Two lamps on a server's backplane have to be seen at the front of a drive carrier, 117 mm away. Each needs its own light path, so we need 400,000 a year.

Measure x from the carrier's centre and z from its front, in mm. The lamp shines forward at x -36.2, just behind z 117.5. The window in the front is centred at x -34.1. Behind z 16 the path runs in a groove from x -36.95 to -35.525, between a plastic rail and a steel arm. Ahead of z 11 it runs in a passage from x -34.85 to -33.35. Each path may be 1.7 wide across the carrier's thickness, and the two lie 2.9 apart. The part carries no load and sits in air of up to about 50 °C.

The light has to step sideways by 2.1 mm between two straight runs. A solid bar of clear polycarbonate does it without wires or contacts, and stands the warmth.

The bar is 1.2 mm thick and 1.4 mm wide, which leaves play in both passages. The step is spread over 3.8 mm of length, between z 15.4 and 11.6. That makes two bends of only 29°, with an inside radius of 2.4 mm, twice the thickness. A square step would throw much of the light out through the wall.

It ends 0.8 mm behind the front, which keeps it from standing proud. Only the rail's corner at x -34.85, z 11.3 stops the bar from sliding forward, and the front bend meets it after 0.36 mm, or after 0.54 mm if the bar lies against the steel arm. The end is then still 0.26 mm behind the front, where a setback of only 0.2 mm would let it stand 0.34 mm proud. The mould is polished, and the gate sits half way along, because a gate mark on either end would scatter the light just where it enters or leaves.

The model, in FreeCAD:

```python
"""Light pipe."""

import math

import FreeCAD as App
import Part
from FreeCAD import Vector

PIPE_W = 1.4
PIPE_T = 1.2
PIPE_TOP = 117.5
PIPE_PATH = [(-36.2, PIPE_TOP), (-36.2, 15.4), (-34.1, 11.6), (-34.1, 0.8)]  # the bar can slide 0.54 forward
BEND_R = 2.4  # inside radius of the bends

# The outline runs half a thickness to each side of the centre line, mitred at the bends
top, upper, lower, bottom = PIPE_PATH
half = PIPE_T / 2
bend = math.atan2(lower[0] - upper[0], upper[1] - lower[1])
mitre = half * math.tan(bend / 2)

right = [
    (top[0] + half, top[1]),
    (upper[0] + half, upper[1] + mitre),
    (lower[0] + half, lower[1] + mitre),
    (bottom[0] + half, bottom[1]),
]
left = [
    (top[0] - half, top[1]),
    (upper[0] - half, upper[1] - mitre),
    (lower[0] - half, lower[1] - mitre),
    (bottom[0] - half, bottom[1]),
]


def corner(shape, point):
    """Returns the edge across the strip at a corner of the outline."""
    target = Vector(point[0], 0, point[1])
    return min(shape.Edges, key=lambda e: e.CenterOfMass.distanceToPoint(target))


outline = [Vector(x, -PIPE_W / 2, z) for x, z in right + left[::-1]]
pipe = Part.Face(Part.makePolygon(outline + outline[:1])).extrude(Vector(0, PIPE_W, 0))

# inside of the bends
pipe = pipe.makeFillet(BEND_R, [corner(pipe, right[1]), corner(pipe, left[2])])
# outside of the bends
pipe = pipe.makeFillet(BEND_R + PIPE_T, [corner(pipe, left[1]), corner(pipe, right[2])])

result = pipe
Part.show(result)
```
